This is the robot's last part, the face that customers bolt their tools to. It must follow ISO 9409-1-40-4-M6: 50 mm pilot, 25 mm recess, four M6 on a 40 mm circle and a 6 mm pin hole.

Take the tool face as datum and measure backward. The last reducer's output face lies at 28 mm. It has a 32 mm centring recess, 3 mm deep, and four M5 threads, 11 mm deep, on a 15 mm circle. A fixed housing ends at 13 mm, and its lip seal for a 32 mm shaft runs from 13 to 20 mm. In the housing's side, 23 mm behind the face, is a 4 mm hole for a two-pin gauge, which sets the axis to zero; the flange needs its partner in the rim, opposite the pin hole. Load is 6 kg, 150 mm ahead of the face, with 18 N m of peak torque at up to 460°/s. Paint mist gets everywhere. Tools are changed often, and nothing may stand out of the recess. 300 a year.

The standard fixes the front, and the reducer and seal fix the back, so the part is a 50 mm disc on a 32 mm stem. It is turned from C45 bar, which holds M6 threads through many tool changes. Recess and holes are cut in one set-up, so they stay true to each other.

The disc is 12 mm thick, tapped right through, and runs 1 mm clear of the housing. A tool's screws may therefore go in no deeper than 12 mm, or their ends strike the housing and its lip seal; the robot's manual must say so. The stem goes back 31 mm from the face into the reducer's recess, which centres it. The lip seal runs on the stem at only 0.13 m/s, but even a slow lip wants 45 HRC under it, and 55 HRC where paint mist reaches it. Plain C45 has only about 200 HB, and the lip would wear a groove in it. Before the flange is made, its drawing must call for the stem to be induction-hardened to 55 HRC from 13 to 20 mm behind the face, and ground there without lead to Ra 0.2 to 0.8 µm.

Four M5 × 25 screws pass through the stem from the front. Their heads sit 6 mm deep in the floor of the recess and stay below it. At 6 kN each they grip 4 × 6,000 × 0.15 × 0.0075 = 27 N m, against 18 N m at peak. The flange is blackened.

The part in CadQuery (millimetres):

```python
"""Tool flange. The tool face lies on z = 100 and looks to +z; the stem runs back from it to z = 69."""

import math
import cadquery as cq

FLANGE_OUT = 100
LEAD_IN = 0.5
CLEARANCE = {5: 5.5}
DRILL_POINT, JIG_DRILL_POINT = 140, 118


def point_length(d, angle):
    return d / 2 / math.tan(math.radians(angle / 2))


REDUCER_REAR, REDUCER_LENGTH = 16, 42
OUTPUT_PCD, OUTPUT_COUNT, OUTPUT_SCREW = 15, 4, 5
FLANGE_STEM = 32
OUTPUT_RECESS = 3

SNOUT_TO = 46
REDUCER_6_AT = SNOUT_TO - REDUCER_REAR
FLANGE_D, FLANGE_THICK, FLANGE_RECESS, RECESS_DEEP, FLANGE_PCD = 50, 12, 25, 6, 40  # ISO 9409-1-40-4-M6
FLANGE_FROM = REDUCER_6_AT + REDUCER_LENGTH - OUTPUT_RECESS
FLANGE_BACK = FLANGE_OUT - FLANGE_THICK
STEM_R = FLANGE_STEM / 2 - 0.01

# The half section (radius, z), with the recess and its lead-in
flange = (
    cq.Workplane("XZ")
    .polyline([
        (0, FLANGE_FROM),
        (STEM_R - 1, FLANGE_FROM),
        (STEM_R, FLANGE_FROM + 1),
        (STEM_R, FLANGE_BACK),
        (FLANGE_D / 2 - LEAD_IN, FLANGE_BACK),
        (FLANGE_D / 2, FLANGE_BACK + LEAD_IN),
        (FLANGE_D / 2, FLANGE_OUT - LEAD_IN),
        (FLANGE_D / 2 - LEAD_IN, FLANGE_OUT),
        (FLANGE_RECESS / 2 + LEAD_IN, FLANGE_OUT),
        (FLANGE_RECESS / 2, FLANGE_OUT - LEAD_IN),
        (FLANGE_RECESS / 2, FLANGE_OUT - RECESS_DEEP),
        (0, FLANGE_OUT - RECESS_DEEP),
    ])
    .close()
    .revolve(360, (0, 0, 0), (0, 1, 0))
)

# Screws to the reducer's output, sunk in the floor of the recess
flange = (
    flange.copyWorkplane(cq.Workplane("XY", origin=(0, 0, FLANGE_OUT - RECESS_DEEP)))
    .polarArray(OUTPUT_PCD / 2, 180 / OUTPUT_COUNT, 360, OUTPUT_COUNT)
    .cboreHole(CLEARANCE[OUTPUT_SCREW], 9, 6)
)

# Tapped M6 holes for the tool
flange = (
    flange.copyWorkplane(cq.Workplane("XY", origin=(0, 0, FLANGE_OUT)))
    .polarArray(FLANGE_PCD / 2, 45, 360, 4)
    .hole(6)
)

# Reamed hole for the tool's pin, with chip room under it
tool_pin_hole = (
    cq.Workplane("XZ", origin=(FLANGE_PCD / 2, 0, FLANGE_OUT))
    .polyline([(0, 0), (3, 0), (3, -7), (2.9, -7), (2.9, -8.5), (0, -8.5 - point_length(5.8, DRILL_POINT))])
    .close()
    .revolve(360, (0, 0, 0), (0, 1, 0))
)

# One of a pair across a joint: a two-pin gauge enters both when the axis stands at zero
flange_zero = (
    cq.Workplane("XY", origin=(-FLANGE_D / 2, 0, FLANGE_OUT - FLANGE_THICK / 2))
    .polyline([(-1, 0), (-1, 2), (4, 2), (4 + point_length(3.8, JIG_DRILL_POINT), 0)])
    .close()
    .revolve(360, (0, 0, 0), (1, 0, 0))
)

result = flange.cut(tool_pin_hole).cut(flange_zero)
```
